- Needed: a closure for the far end of a power strip's case, 4,000 a year.
- Heights count from the back of the case. Its channel is 49 mm wide inside, with 1.5 mm walls, and its front's inner face is at 51.5 mm. The inner bend radius is 1.5 mm.
- The rear cover is 1.2 mm sheet. Its flanges are 46.2 mm apart inside and 15 mm high, with 1.2 mm inner bend radii.
- Two countersunk M3 screws come through the cover, 12 mm from the end and 30 mm apart.
- Each channel wall has a notch in its end, 2.3 mm deep, from 15 to 46.5 mm high.
- It goes in last, from the end.
- It must take a 250 N push toward the inside of the case.

Two M3 screws in the foot would let the top of the plate bend inward under a 250 N push, so the plate gets ears that reach into the wall notches and bear there after 0.3 mm of give. They are 50.8 mm across and overlap each wall by 0.9 mm over 30.5 mm of height. That is 55 mm² in all, or about 5 MPa.

The piece is punched from 2 mm DC01 steel, folded twice and powder coated. Its edge steps with its neighbours: 43 mm at the foot, to lie on the flat between the cover's bends; 45.6 mm between the flanges; then the ears; then 47 mm at the lip.

The foot is 20 mm long, and its drawn collars give the screws 3.2 mm of thread. The 13 mm lip runs 0.6 mm under the front. If the top of the plate is pulled outward, the lip comes up against the front and stops it.

CAD program (OpenSCAD, mm):

```openscad
// End plate.

$fn = 96;

WIDTH = 52;
FACE = 53;
WALL = 1.5; // front channel
END_T = 2; // end plates
SHEET = 1.2; // all other sheet
COLLAR_H = 1.2;
// end plates: widths of the foot, which lies between the cover's bends, and of the lip
END_W = 43;
END_LIP_W = 47;
// their width between the cover's flanges and where it begins; heights of the ears
END_WAIST = [45.6, 6];
END_EAR = [15.5, 46];
FOOT = 20;
LIP = 13;
GAP = 0.6;
EARS = WIDTH - 1.2;
SCREWS = [[12, -15], [12, 15]];
eps = 0.01;

// An outline from its lower half, given from left to right.
function mirrored(half) =
    concat(half, [for (i = [len(half) - 1 : -1 : 0]) [half[i][0], -half[i][1]]]);

// (Height, half width) corners of an end plate's edge, which follows the cover and the channel.
function end_steps() =
    let (
        widths = [END_W, END_WAIST[0], EARS, END_LIP_W],
        heights = [END_WAIST[1], END_EAR[0], END_EAR[1]]
    )
    [for (i = [0 : 2]) for (width = [widths[i], widths[i + 1]]) [heights[i], -width / 2]];

// A rectangle between two corners, its left corners rounded.
module round_left(from, to, r) {
    hull() {
        for (y = [from[1] + r, to[1] - r])
            translate([from[0] + r, y])
                circle(r);
        translate([from[0] + r, from[1]])
            square([to[0] - from[0] - r, to[1] - from[1]]);
    }
}

// The bent strip's section, with inner radius END_T.
module end_section() {
    low = SHEET;
    high = FACE - WALL - GAP;
    difference() {
        round_left([0, low], [FOOT, high], 2 * END_T);
        round_left([END_T, low + END_T], [FOOT + eps, high - END_T], END_T);
        // the lip is shorter than the foot
        translate([LIP, high - END_T - eps])
            square([FOOT - LIP + eps, END_T + 2 * eps]);
    }
}

module outline() {
    rotate([0, -90, 0])
        linear_extrude(height = 2 * (FOOT + LIP), center = true)
            polygon(mirrored(concat([[0, -END_W / 2]], end_steps(), [[FACE, -END_LIP_W / 2]])));
}

module bracket() {
    intersection() {
        rotate([90, 0, 0])
            linear_extrude(height = WIDTH, center = true)
                end_section();
        outline();
    }
}

// Drawn and tapped collars, rising from the sheet's flat underside.
module collars(places, t, d = 3) {
    difference() {
        union() {
            children();
            for (p = places)
                translate([p[0], p[1], SHEET])
                    cylinder(h = t + COLLAR_H, d = d + t);
        }
        for (p = places)
            translate([p[0], p[1], SHEET - eps])
                cylinder(h = t + COLLAR_H + 2 * eps, d = d);
    }
}

collars(SCREWS, END_T)
    bracket();
```
